A racing quadcopter carries each motor on an arm that must be quick and cheap to replace; with four on each aircraft, 6,000 are needed a year. Measured from an M3 root bolt along the arm, a second M3 bolt stands at 26 mm and the motor's axis at 87.7 mm. Two plates, 4 mm apart, grip the arm out to 32.5 mm. A third M3 bolt stands 2.9 mm behind the root bolt and 16.7 mm to one side, midway between this arm's root and its neighbour's. The motor has four M3 screws on a 16 or 19 mm circle, and a 3.8 mm screw head under its shaft. It lifts with 12 N, and a hard landing puts about 0.8 J into the arm. The arm must come out with the root bolt only loosened, and one shape should serve all four corners.

An arm that breaks often should be a flat piece with no hand. This one is routed from 4 mm carbon sheet, half its fibres along the arm, and turned over it fits the neighbouring corners.

It is 15 mm wide. At the hole for the second bolt, its weakest section, 12 N gives 12 × 61.7 / 31.5 = 24 MPa, which the sheet carries easily. The landing decides the material. Phenolic laminate would be cheaper, but it breaks at about 100 MPa, when the arm has stored only some 0.16 J of the 0.8 J. Carbon sheet bears about 600 MPa, at a stiffness of some 55 GPa. That allows 600 × 31.5 / 61.7 = 306 N at the motor, which bends the arm, of 15 × 4³ / 12 = 80 mm⁴, by 306 × 61.7³ / (3 × 55,000 × 80) = 5.4 mm and stores 306 × 5.4 / 2 = 830 N mm, or 0.83 J. This is only just enough, so a first arm must take a 0.8 J blow at the motor's end before the rest are cut. Carbon also conducts, so the motor's wires need a sleeve along the arm, and its dust must be drawn off at the router.

The root has an open 3.2 mm slot, so the arm slides off the loosened root bolt. Its inner edge runs along the line between the two roots and has a half-round notch for the shared bolt, which keys both arms.

The end widens to a 25.2 mm pad with cut corners. Four radial slots take both motor circles, and a 7 mm hole clears the screw under the shaft.

The model, in build123d:

```python
"""Arm. One arm serves all four corners; two lie upside down. The roots butt in pairs and key on the side bolts."""

import math
from build123d import *

WHEELBASE = 218
SPREAD = 37.5  # angle of the diagonals to the cross axis
MOTOR_X = WHEELBASE / 2 * math.cos(math.radians(SPREAD))
MOTOR_Y = WHEELBASE / 2 * math.sin(math.radians(SPREAD))
STACK = 30.5 / 2  # standard 30.5 mm square of M3 for the boards
ARM_ANGLE = math.degrees(math.atan2(MOTOR_Y - STACK, MOTOR_X - STACK))
ARM_LENGTH = math.hypot(MOTOR_X - STACK, MOTOR_Y - STACK)  # stack bolt to motor
M3_CLEAR = 3.2
ARM_T = 4  # carbon sheet, half its fibres along the arm; phenolic would break at a fifth of a hard landing's energy
ARM_W = 15
PAD_HALF, PAD_TIP, PAD_BACK, PAD_CORNER = 12.6, 13.4, 7, 5.7
FLARE, FLARE_R = 20, 30  # the arm starts to widen this far from the motor
ROOT_X, ROOT_GAP = 7.6, 0.1
EAR_BOLT = 26
EAR_END = 32.5
EAR_IN = 9
WAIST_X, WAIST_Y, WAIST_BULGE = 25, 7, 1.8
SIDE_BOLT_X = 22.6  # the bolt that two roots share, from the frame's middle
FOOT_CIRCLE, FOOT_CIRCLE_WIDE, SHAFT_RELIEF = 16, 19, 7  # standard motor foot, four M3
ROOT_FORK = 12  # the root is forked round the stack bolt: with its ear bolt and side bolt out, an arm slides out under the boards


def turned(u, v, angle):
    c, s = math.cos(math.radians(angle)), math.sin(math.radians(angle))
    return u * c - v * s, u * s + v * c


def to_arm(x, y):
    return turned(x - STACK, y - STACK, -ARM_ANGLE)


def outline(corners):
    """A face through corners (x, y, radius), given anticlockwise."""
    with BuildSketch() as face:
        Polygon(*[c[:2] for c in corners], align=None)
        for x, y, r in corners:
            if r:
                fillet(face.vertices().sort_by_distance((x, y, 0))[0], r)
    return face.sketch


def slot(start, end, width):
    with BuildSketch() as face:
        SlotCenterPoint(((start[0] + end[0]) / 2, (start[1] + end[1]) / 2), end, width)
    return face.sketch


def pad_corners(grow, back, radius):
    """The chamfered square under a motor, grown all round, about the motor's axis."""
    half, tip, cut = PAD_HALF + grow, PAD_TIP + grow, PAD_CORNER + grow * (2 - math.sqrt(2))
    return [(-back, -half, 0), (tip - cut, -half, radius), (tip, cut - half, radius), (tip, half - cut, radius), (tip - cut, half, radius), (-back, half, 0)]


pad = [(ARM_LENGTH + x, y, r or 3) for x, y, r in pad_corners(0, PAD_BACK + 0.5, 2)]
corners = [(*to_arm(ROOT_X, ROOT_GAP), 1), (*to_arm(WAIST_X + WAIST_BULGE - 0.5, ROOT_GAP), 0.5), (*to_arm(WAIST_X - 0.3, WAIST_Y), 8), (22, -EAR_IN + 0.2, 20), (EAR_END, -ARM_W / 2, 20),
           (ARM_LENGTH - FLARE, -ARM_W / 2, FLARE_R), *pad, (ARM_LENGTH - FLARE, ARM_W / 2, FLARE_R), (-4, ARM_W / 2, 3)]
with BuildPart() as arm:
    with BuildSketch():
        add(outline(corners))
        add(slot((-ROOT_FORK, 0), (0, 0), M3_CLEAR), mode=Mode.SUBTRACT)
        with Locations((ARM_LENGTH, 0)):
            with PolarLocations((FOOT_CIRCLE + FOOT_CIRCLE_WIDE) / 4, 4, 45):
                SlotCenterToCenter((FOOT_CIRCLE_WIDE - FOOT_CIRCLE) / 2, M3_CLEAR, mode=Mode.SUBTRACT)
    extrude(amount=ARM_T / 2, both=True)
    with Locations((EAR_BOLT, 0), to_arm(SIDE_BOLT_X, 0)):
        Hole(M3_CLEAR / 2)
    with Locations((ARM_LENGTH, 0)):
        Hole(SHAFT_RELIEF / 2)

result = arm.part
```
